Inside each fingertip and thumb tip of our robot hands sits a small core that turns on the second joint. One design should serve all ten digits, which makes 1,000 a year.

The joint's axis is the datum and runs along y. A fixed 3 mm pin carries a dry bush 3 × 4.5 × 5 for your part. A drive link, from y = 1.8 upward, pulls on a 2.5 mm pin that your part holds firmly, 4.5 mm from the axis: 3.7 mm toward the palm and 2.6 mm toward the tip.

The printed skin is bonded round the core. It is 15.6 mm thick at the joint, its shortest version ends 31 mm out, and most tips lean 18 degrees toward the palm. At full grip the pad, 26 mm out, presses with 9 N.

Full grip puts 9 N × 26 mm = 0.23 N m on the joint, so the link pulls with at least 0.234 / 0.0045 = 52 N on a very small lever. Resin would wear and creep at two such small holes, so the core is 7075 aluminium, milled, with both holes reamed.

It is 5 mm thick, the length of the bush, and ends at y = 1.5, which leaves 0.3 mm to the link. Round the joint it is 11.6 mm across. The link's pin lies so far out that a round alone would leave almost nothing beyond it. I therefore square off the palm side down to 4.5 mm below the axis, and about 0.9 mm of metal remains beside the hole. Between the two holes there is 1 mm.

From there a tang narrows to 5 mm and ends 15 mm out. It leans toward the palm like the tips, fits the shortest of them, and gives the bonded skin a shape that cannot turn.

The model, in OpenSCAD:

```openscad
// Tip bone. The outer half of a finger or thumb, about the second joint. It runs on a bush, and the link's pin is pressed into it.

$fn = 96;

PRESS = 0.02;
TIP_Y = [-3.5, 1.5];
TIP_W = 11.6;
TIP_TANG = [-2.5, -15, 5];  // the outer bone, and x, z and width of its end
LINK_CRANK = 4.5;
LINK_ANGLES = [-50, 215];
FINGER_BUSH = [3, 4.5, 5];
LINK_PIN = [2.5, 6];

function crank_pin(angle) = LINK_CRANK * [cos(angle), sin(angle)];

LINK_EYE = crank_pin(LINK_ANGLES[1]);

// Extrudes a profile drawn in (x, z) from y[0] to y[1].
module across_finger(y) {
    translate([0, y[1], 0])
        rotate([90, 0, 0])
            linear_extrude(y[1] - y[0])
                children();
}

module tang() {
    x = TIP_TANG[0];
    z = TIP_TANG[1];
    wide = TIP_TANG[2];
    half = TIP_W / 2;
    polygon([
        [half, 0],
        [-half, 0],
        [-half, -LINK_CRANK],
        [x - wide / 2, z],
        [x + wide / 2, z],
        [half, -1]
    ]);
}

module bone() {
    across_finger(TIP_Y)
        difference() {
            union() {
                circle(d = TIP_W);
                tang();
            }
            circle(d = FINGER_BUSH[1]);
            translate(LINK_EYE)
                circle(d = LINK_PIN[0] - PRESS);
        }
}

bone();
```
